A motor's rotor needs a ring at each end of its laminated core, to close the core and to take balancing putty. The ring sits on a steel shaft of 16.033 to 16.044 mm and must stay tight from room temperature to 120 °C, at up to 6,000 rpm. Measured from the shaft's axis, the core's end face reaches 12.5 mm, where the magnets begin. Four stacking pegs, 1.2 mm across, stand 0.2 mm out of that face on a radius of 10 mm, at 45 degrees and every 90 from there. Magnetic flux must not leak through the ring. 60,000 are needed a year.

Steel would short the magnets' flux at the core's end, so the ring is brass C360. It turns fast from bar and can be drilled in a jig.

Brass grows more than steel: over 100 K a 16 mm bore gains about 0.014 mm on its shaft. I bore it to 15.99 H7, which makes it 0.025 to 0.054 mm tight when cold, so at least 0.01 mm is left on a hot rotor.

The outside is 24 mm, just inside the magnets, and the ring is 2.5 mm thick. If it lay flat on the core it would rock on the four pegs. The face is therefore relieved by 0.3 mm inside the rim, and only a narrow land at the edge bears on the laminations.

Eight through holes of 2 mm on a 10 mm radius hold the putty, 45 degrees apart and set between the pegs. The bore has a small chamfer on the relieved side.

The part in CadQuery (millimetres):

```python
"""Balance ring. Its rim bears on the core; the holes take balancing putty."""

import cadquery as cq

LEAD_IN = 0.3
CORE_SEAT_D = 16
POLES = 8
CORE_LOCK_R = 10
BALANCE_D, BALANCE_T, BALANCE_RELIEF_D, BALANCE_HOLE = 24, 2.5, 22.4, 2
BALANCE_BORE = CORE_SEAT_D - 0.01  # the brass stays tight on a hot rotor


bore, rim, relief = BALANCE_BORE / 2, BALANCE_D / 2, BALANCE_T - LEAD_IN
ring = (
    cq.Workplane("XZ")
    .polyline([
        (bore, 0),
        (rim, 0),
        (rim, BALANCE_T),
        (BALANCE_RELIEF_D / 2 + LEAD_IN, BALANCE_T),
        (BALANCE_RELIEF_D / 2, relief),
        (bore + LEAD_IN, relief),
        (bore, relief - LEAD_IN),
    ])
    .close()
    .revolve(360, (0, 0, 0), (0, 1, 0))
    .copyWorkplane(cq.Workplane("XY", origin=(0, 0, BALANCE_T)))
    .polarArray(CORE_LOCK_R, 360 / POLES * 0.5, 360, POLES)
    .hole(BALANCE_HOLE)
)

result = ring
```
